Two Euro containers with tools and protective clothing ride on the steel floor of a tractor's front tank frame. They need a place that keeps them from sliding off.

- Each container has a base of 400 x 300 mm. They stand in a row, short sides facing, with their middles 405 mm apart.
- Datum: the floor under the row's middle. The floor is 3 mm steel plate, and parts may be welded to it.
- Each container holds up to 15 kg. Braking and turning push it sideways with half its weight, about 75 N.
- The driver lifts the containers over the edge by hand, so the edge must be low.
- Rain and spilt liquid must run off.
- One per machine, 250 a year.

A shallow tray in 1.52 mm S235, cut by laser and bent up on four sides, is enough for 75 N from each container. If both push 14 mm up one 300 mm rim, the root sees about 18 MPa.

Inside, it measures 304 x 809 mm. The row of containers takes 300 x 805 mm, so there are 2 mm of play on every side, and 5 mm between the two. Along the row a container can slide 9 mm at most. That is enough to set them in easily, and too little for them to gather speed.

The rim is 20 mm high, and the containers need little lifting. It stops sliding only. It does not hold them down on a hard bump, which would need a strap.

The four rims are not joined at the corners. The gaps drain the tray, save four welds, and give the bends relief. Edges are brushed, because hands reach over them. The tray is then welded to the floor and coated with the frame.

The part in CadQuery (millimetres):

```python
"""Crate tray. Its rim keeps the two crates from sliding off, and its open corners drain it; the upper face of the tray's own bottom is z = 0, which lies 1.52 above the datum, the steel floor."""

import math
import cadquery as cq

GA16 = 1.52
EDGE_BREAK = 0.3  # brushed on both sides of the sheet edges that a hand meets, before coating
CRATE = (300, 400)
CRATES = ((-330, 320), (75, 170))

t, r, height, width, length = GA16, 2, 20, CRATE[0] + 4, CRATES[1][0] - CRATES[0][0] + CRATE[1] + 4


def side(reach, span):
    """The bend and the flange on the +x side of a tray that measures `reach` along x and `span` along y."""
    rim, root = span / 2 - 0.2, span / 2 - r - 1
    start, c = reach / 2 - r, math.sqrt(0.5)
    bend = (
        cq.Workplane("XZ")
        .moveTo(start, -t)
        .threePointArc((start + (r + t) * c, r - (r + t) * c), (start + r + t, r))
        .lineTo(start + r, r)
        .threePointArc((start + r * c, r - r * c), (start, 0))
        .close()
        .extrude(root, both=True)
    )
    flange = (
        cq.Workplane("YZ", origin=(reach / 2, 0, 0))
        .polyline([(-root, r), (root, r), (rim, r + 4), (rim, height), (-rim, height), (-rim, r + 4)])
        .close()
        .extrude(t)
        .faces(">Z")
        .edges("|Y")
        .chamfer(EDGE_BREAK)
    )
    return bend.union(flange)


tray = cq.Workplane("XY").box(width - 2 * r, length - 2 * r, t, centered=(True, True, False)).translate((0, 0, -t))
for angle, reach, span in ((0, width, length), (180, width, length), (90, length, width), (270, length, width)):
    tray = tray.union(side(reach, span).rotate((0, 0, 0), (0, 0, 1), angle))

result = tray
```
